- Hub on the motor shaft of a small hydraulic pump set. It drives a loose intermediate disc, which in turn drives the pump.
- Datum: the shoulder of the motor shaft, distances along the axis.
- Motor shaft: 14 mm diameter, 27 mm long from the shoulder. Its key is 5 mm wide, lies from 4 to 24 mm and stands 9 mm from the axis.
- Disc: 30 mm diameter, its face at 34.4 mm. A tongue 5.9 mm thick runs right across it and reaches back to 28.4 mm; the long edges of its tip are chamfered 0.5 mm. The disc can float 0.4 mm toward the motor.
- Motor and pump axes may be 0.11 mm apart, so the tongue slides to and fro once a turn.
- Torque 5.1 N m at 1,400 rpm.
- Everything turns inside a 32 mm bore, greased with MoS2 paste; the hub must not creep along the shaft.
- Needed: 1,200 a year.

A keyed shaft has to drive a tongue that slides sideways at every turn, inside a 32 mm bore.

The hub is turned from C45, 28 mm in diameter, which leaves 2 mm all round. Its length of 34 mm is the sum of 27 mm of shaft, 1 mm of clearance and a slot 6 mm deep. The disc can float its 0.4 mm without its tongue touching the shaft's end.

The slot is 6 mm wide, so the tongue has 0.1 mm of play. Because the 14 mm bore runs through, the tongue bears on two lands about 20 mm apart, with 255 N on each (5.1 N m / 20 mm). Those flanks rub continually, so they are induction hardened; C45 allows that while the rest stays soft. The slot's mouth is chamfered to lead the tongue in.

The keyway is broached right through and leaves 4.4 mm of wall at its corners. Opposite it, an M4 set screw holds the hub on the shaft. The 7 mm wall there takes a 6 mm screw below the surface, so nothing sticks out as it turns.

The model, in CadQuery:

```python
"""Coupling. Keyed hub 14; its slot takes the disc's tongue."""

import cadquery as cq

M4 = (4, 0.7)
MOTOR_SHAFT = 14
COUPLING_D = 28
COUPLING_L = 34
SET_SCREW_Z = 14
HUB_KEY, HUB_KEY_TOP = 5, MOTOR_SHAFT / 2 + 2.3
HUB_SLOT = (6, 6)
SLOT_ROOT = 0.5
SLOT_LEAD = 0.5
DISC_D = 30


def drive_slot(width, depth, top):
    """Across an upper end face, along Y; its floor is rounded and its mouth chamfered."""
    half, floor = width / 2, top - depth
    side = [(half, floor), (half, top - SLOT_LEAD), (half + SLOT_LEAD + 1, top + 1)]
    return (
        cq.Workplane("XZ")
        .polyline(side + [(-x, z) for x, z in side[::-1]])
        .close()
        .extrude(DISC_D, both=True)
        .edges("|Y")
        .edges("<Z")
        .fillet(SLOT_ROOT)
    )


hub = (
    cq.Workplane("XY")
    .circle(COUPLING_D / 2)
    .extrude(COUPLING_L)
    .edges("%CIRCLE")
    .chamfer(0.5)
)

# seat of the motor shaft
hub = (
    hub.faces("<Z")
    .workplane()
    .hole(MOTOR_SHAFT)
    .faces("<Z")
    .edges(cq.selectors.RadiusNthSelector(0))
    .chamfer(0.4)
)

# set screw
set_screw_hole = (
    cq.Workplane("YZ", origin=(-COUPLING_D / 2, 0, SET_SCREW_Z))
    .circle(M4[0] / 2)
    .extrude((COUPLING_D - MOTOR_SHAFT) / 2 + 2)
)

keyway = cq.Workplane("XY").box(HUB_KEY_TOP, HUB_KEY, COUPLING_L, centered=(False, True, False))

result = hub.cut(set_screw_hole).cut(keyway).cut(drive_slot(*HUB_SLOT, COUPLING_L))
```
